- Job: roof of a spray drone's body. It keeps water off the sensors and a circuit board.
- Datum: centre line, z up from the belly, y forward.
- Below: a tray at z 144 with half-outline (46, −125), (65, −110), (65, 102), (40, 141). Its 3 mm foam gasket must be squeezed to 2. A 5 mm lip stands 3 mm inside the outline.
- Six pillars, 11 across, top at z 173, with M4 threads and O-rings: (±44, −78), (±37, 29), (±37, 75.5).
- Above: a lance cradle with its underside at z 179. It is screwed through the roof into the four front pillars and brings up to 24 N of jet recoil.
- Five camera pairs, 52 between lenses, each with a range sensor in the middle, behind 66 × 13 × 1 panes: front, rear and both sides (y −28) at z 156; roof at y −98.
- Through the roof: button (0, −70), 8 mm lamp stem (0, −16), 10 mm socket (21, 62).
- Water jets, sun. 80 a year.

Five window seats, six bosses and a sloping crown in one thin shell would need a costly mould with slides. At 80 a year I print it in PA12 powder, with a 1.8 mm wall.

The rim stands at z 146, which sets the gasket's squeeze. A foot inside the wall widens it to 2.7 mm, 0.3 short of the tray's lip, so the lip also centres the cover.

The four front bosses run from the pillars at z 173 to z 179, 1 mm proud of the roof. The cradle therefore clamps solid bosses and never bends the skin. The two rear screws sink into 8.4 mm pockets with 2.5 mm of boss below their heads.

Each pane lies flush in a recess 1 mm deep. The 0.8 mm left behind it is a bonding ledge, pierced only for two lenses and the range sensor. A shallow relief under the roof keeps glue off the button's flexing web. A ring groove 44 across is cut at y 92.

CAD program (FreeCAD, mm):

```python
"""Top cover."""

import FreeCAD as App
import Part
from FreeCAD import Vector

SIDES = (1, -1)  # right, left
SEAM = 0.3  # between sintered pieces that slide or meet
CLEAR_M4 = 4.5
GASKET_W = 3
GASKET_GAP = 2
LENS_STEM_D = 8
WALL = 1.8
TRAY_TOP = 144
COVER_PLAN = [(46, -125), (65, -110), (65, 102), (40, 141)]
CROWN_PLAN = [(40, -115), (54, -103), (54, 90), (32, 120)]
COVER_EAVE, COVER_TOP = 166, 178
COVER_SCREWS, COVER_SCREW_SEAT = [(s * 44, -78) for s in SIDES], 175.5
ANCHORS = [(s * 37, y) for s in SIDES for y in (29, 75.5)]  # screws through the lance's saddle and the cover
PILLAR_D = 11
PILLAR_TOP = 173
DOME_Y, DOME_D = 92, 44
BEACON_Y = -16
BUTTON_Y = -70
BUTTON_D = 10
BUTTON_WEB_D = 17
PORT = (21, 62)
PORT_D = 10
EYE_BASE = 52
EYE_Z = 156
TOP_EYE_Y = -98
SIDE_EYE_Y = -28
PANE = (66, 13, 1)
CRADLE_HALF = [(80, 0), (80, 154), (58, 179)]  # inner face
SADDLE_UNDER = CRADLE_HALF[-1][1]


def facing(at, way, across):
    """A place whose z points along way."""
    x, z = Vector(*across), Vector(*way)
    return App.Placement(Vector(*at), App.Rotation(x, z.cross(x), z, "ZXY"))


WINDOWS = [facing((0, COVER_PLAN[-1][1], EYE_Z), (0, 1, 0), (-1, 0, 0)), facing((0, COVER_PLAN[0][1], EYE_Z), (0, -1, 0), (1, 0, 0)),
           *[facing((s * COVER_PLAN[1][0], SIDE_EYE_Y, EYE_Z), (s, 0, 0), (0, s, 0)) for s in SIDES],
           facing((0, TOP_EYE_Y, COVER_TOP), (0, 0, 1), (-1, 0, 0))]


def posts(places, z0, z1, d):
    return [Part.makeCylinder(d / 2, z1 - z0, Vector(x, y, z0)) for x, y in places]


def plan(half, z, inset=0, corner=7):
    """A symmetric plan with round corners at height z."""
    points = [Vector(x, y, z) for x, y in half + [(-x, y) for x, y in half[::-1]]]
    up = Vector(0, 0, 1)
    radius = corner - inset
    arcs = []
    for i, point in enumerate(points):
        n1 = (point - points[i - 1]).cross(up).normalize()
        n2 = (points[(i + 1) % len(points)] - point).cross(up).normalize()
        centre = point - (n1 + n2) * (corner / (1 + n1.dot(n2)))
        middle = (n1 + n2).normalize()
        arcs.append((centre + n1 * radius, centre + middle * radius, centre + n2 * radius))
    edges = []
    for i, arc in enumerate(arcs):
        edges.append(Part.Arc(*arc).toShape())
        edges.append(Part.LineSegment(arc[2], arcs[(i + 1) % len(arcs)][0]).toShape())
    return Part.Wire(edges)


def slot(length, width, depth):
    """A slot along x, from z = 0 down."""
    r = width / 2
    x = length / 2 - r
    outline = Part.Wire([
        Part.LineSegment(Vector(-x, -r, 0), Vector(x, -r, 0)).toShape(),
        Part.Arc(Vector(x, -r, 0), Vector(x + r, 0, 0), Vector(x, r, 0)).toShape(),
        Part.LineSegment(Vector(x, r, 0), Vector(-x, r, 0)).toShape(),
        Part.Arc(Vector(-x, r, 0), Vector(-x - r, 0, 0), Vector(-x, -r, 0)).toShape(),
    ])
    return Part.Face(outline).extrude(Vector(0, 0, -depth))


def window(place):
    """A recess for a pane, with openings for two cameras and the infrared rangefinder."""
    recess = slot(PANE[0] + 2 * SEAM, PANE[1] + 2 * SEAM, PANE[2])
    openings = [slot(18, 8, WALL)] + posts([(s * EYE_BASE / 2, 0) for s in SIDES], -WALL, 0, 10)
    return [tool.transformed(place.toMatrix()) for tool in [recess] + openings]


rim = TRAY_TOP + GASKET_GAP
cover = Part.makeLoft([plan(COVER_PLAN, rim), plan(COVER_PLAN, COVER_EAVE), plan(CROWN_PLAN, COVER_TOP)], True, True)
cover = cover.cut(Part.makeLoft([plan(COVER_PLAN, rim, WALL), plan(COVER_PLAN, COVER_EAVE - 1, WALL), plan(CROWN_PLAN, COVER_TOP - WALL, 1)], True, True))

# foot on the gasket
foot, inside = [Part.Face(plan(COVER_PLAN, rim, inset)).extrude(Vector(0, 0, 1.2)) for inset in (1, GASKET_W - SEAM)]
cover = cover.fuse(foot.cut(inside)).removeSplitter()

for place in WINDOWS:
    cover = cover.cut(window(place))

cover = cover.fuse(posts(COVER_SCREWS, PILLAR_TOP, COVER_TOP - 1, PILLAR_D + 1)
                   + posts(ANCHORS, PILLAR_TOP, SADDLE_UNDER, PILLAR_D + 1)).removeSplitter()
cover = cover.cut(posts(COVER_SCREWS, COVER_SCREW_SEAT, COVER_TOP, 8.4))
cover = cover.cut(posts([(0, BUTTON_Y)], COVER_TOP - WALL, COVER_TOP - WALL + 0.8, BUTTON_WEB_D))  # keeps the glue off the button's web
for places, d in ((COVER_SCREWS + ANCHORS, CLEAR_M4), ([(0, BEACON_Y)], LENS_STEM_D + 0.2), ([(0, BUTTON_Y)], BUTTON_D + 1), ([PORT], PORT_D + 2 * SEAM)):
    cover = cover.cut(posts(places, COVER_EAVE, SADDLE_UNDER, d))

groove, core = [Part.makeCylinder(d / 2, 0.8, Vector(0, DOME_Y, COVER_TOP - 0.8)) for d in (DOME_D, DOME_D - 4)]
cover = cover.cut(groove.cut(core))

result = cover.removeSplitter()
Part.show(result)
```
